The palm frame of a prosthetic hand stands on this piece, which turns in the wrist. Take its underside, resting on a flanged bearing, as zero: the bearing's 12.08 mm bore reaches -3.4 mm, then come a keyed washer (12.2 mm bore, flats 10.7 mm apart) from -4 to -5 mm, a 560 N disc spring to -6.05 mm and an M12 × 0.75 nut to -8.55 mm, all of which rise up to 0.8 mm with wear; a 37 mm cup bore surrounds it up to +2.8 mm. At +3.8 mm stand a side plate, its outer face 9.5 mm from the axis with two M3 threads 20 mm apart and 2.9 mm higher, and opposite it a bracket with two M3 threads from below, 10 mm apart and 13 mm off the axis; a 3 mm stop pin sits 15 mm out, parallel to the plate, two 1.1 mm wires pass down the middle, the tilt is 2.5 N m, and 1,200 are made a year.

Bearing face, hub and thread must share one axis, so I turn them together from 6061-T6 and then mill the top down round two lugs. That makes disc and lugs one piece, with no joint under the tilting load.

The disc is 3.8 mm thick and 36.6 mm across in the cup. Its top 0.6 mm widens to 39.6 mm and covers the cup's edge. The thickness takes 90-degree countersinks from below for the bracket's screws, so their heads stay clear of the bearing.

The 12 mm hub ends at -8.85 mm. Its thread runs up to -4.2 mm and its 10.5 mm flats to -3.2 mm, both at least 0.8 mm further than the new stack needs, so nut and washer can follow the wear. A 5 mm bore passes the wires. The spring loads the hub with only 560 / 77 = 7 MPa.

The lugs are 2.5 mm thick and 5.6 mm high, with 3.2 mm holes, and back the plate's outer face. The stop pin is pressed into a 2.97 mm hole.

The model, in CadQuery:

```python
"""Wrist disc; its underside, the brief's zero, lies at z = 20.5."""

import cadquery as cq

PLATE = 3  # thickness of the side plate
PRESS = 0.03  # interference of a turned piece in a reamed hole
LEAD = 0.3  # lead-in chamfers
M3_CLEAR = 3.2

DECK = 24.3  # top of the wrist disc
DISC_D, DISC_RIM, SPIGOT_D, DISC_UNDER = 39.6, 0.6, 36.6, 20.5
HUB_D = 12
HUB_FLATS = 10.5
WIRE_WAY = 5
FRICTION_T = 1
RING_TOP = DISC_UNDER - FRICTION_T
RING_WEB = 2
KEYED_T = 1
WRIST_SPRING = (25, 12.2, 0.7, 1.05)  # outside, bore, sheet, fitted height; free 1.6: 560 N
WRIST_NUT_T = 2.5
WRIST_TAKE_UP = 0.8
KEYED_Z = RING_TOP - RING_WEB - FRICTION_T - KEYED_T
WRIST_NUT_Z = KEYED_Z - WRIST_SPRING[3]
HUB_END = WRIST_NUT_Z - WRIST_NUT_T - LEAD
HUB_FLAT_END = KEYED_Z + KEYED_T + WRIST_TAKE_UP
TRACK_R = 15
WRIST_PIN_AT = 0
WRIST_PIN_D = 3
NEAR_IN = -6.5
NEAR_OUT = NEAR_IN - PLATE
FOOT_X, FOOT_SCREW_X, FOOT_SCREW_Z = 13.7, 10, 27.2
LUG_T, LUG_IN, LUG_TOP, LUG_CHAMFER = 2.5, 6.2, 29.9, 2.4
BRACKET_SCREWS = [(x, 13) for x in (-5, 5)]
SINK_D = 6.72
SINK_UNDER = 0.25


def flat_cuts(diameter, flats, start, end):
    """What is milled off a round to leave those flats, from z = start to end."""
    return (
        cq.Workplane("XY", origin=(0, 0, start))
        .rarray(flats + diameter, 1, 2, 1)
        .rect(diameter, diameter)
        .extrude(end - start)
    )


def lathe_section(outer, inner):
    """Joins the outer and inner line of a turned piece, which both start at the same end."""
    return cq.Workplane("XZ").polyline(outer + inner[::-1]).close()


WRIST_DISC = ([(HUB_D / 2 - LEAD, HUB_END), (HUB_D / 2, HUB_END + LEAD), (HUB_D / 2, DISC_UNDER), (SPIGOT_D / 2 - LEAD, DISC_UNDER), (SPIGOT_D / 2, DISC_UNDER + LEAD),
               (SPIGOT_D / 2, DECK - DISC_RIM), (DISC_D / 2, DECK - DISC_RIM), (DISC_D / 2, DECK)],
              [(WIRE_WAY / 2 + 0.5, HUB_END), (WIRE_WAY / 2, HUB_END + 0.5), (WIRE_WAY / 2, DECK - 0.5), (WIRE_WAY / 2 + 0.5, DECK)])

disc = lathe_section(*WRIST_DISC).revolve(360, (0, 0, 0), (0, 1, 0))
disc = disc.cut(flat_cuts(HUB_D, HUB_FLATS, HUB_END, HUB_FLAT_END))

lug = (
    cq.Workplane("XZ", origin=(0, NEAR_OUT, 0))
    .polyline([(LUG_IN, DECK), (FOOT_X, DECK), (FOOT_X, LUG_TOP), (LUG_IN + LUG_CHAMFER, LUG_TOP), (LUG_IN, LUG_TOP - LUG_CHAMFER)])
    .close()
    .moveTo(FOOT_SCREW_X, FOOT_SCREW_Z)
    .circle(M3_CLEAR / 2)
    .extrude(LUG_T)
)
disc = disc.union(lug).union(lug.mirror("YZ"))

# bracket screws, sunk into the underside
underside = cq.Plane(origin=(0, 0, DISC_UNDER), xDir=(-1, 0, 0), normal=(0, 0, -1))
disc = (
    disc.copyWorkplane(cq.Workplane(underside))
    .pushPoints(BRACKET_SCREWS)
    .cskHole(M3_CLEAR, SINK_D + 2 * SINK_UNDER, 90, depth=DECK - DISC_UNDER)
)

wrist_pin = (
    cq.Workplane("XY", origin=(0, 0, DISC_UNDER))
    .polarArray(TRACK_R, WRIST_PIN_AT, 360, 1)
    .circle((WRIST_PIN_D - PRESS) / 2)
    .extrude(DECK - DISC_UNDER)
)
disc = disc.cut(wrist_pin)

result = disc
```
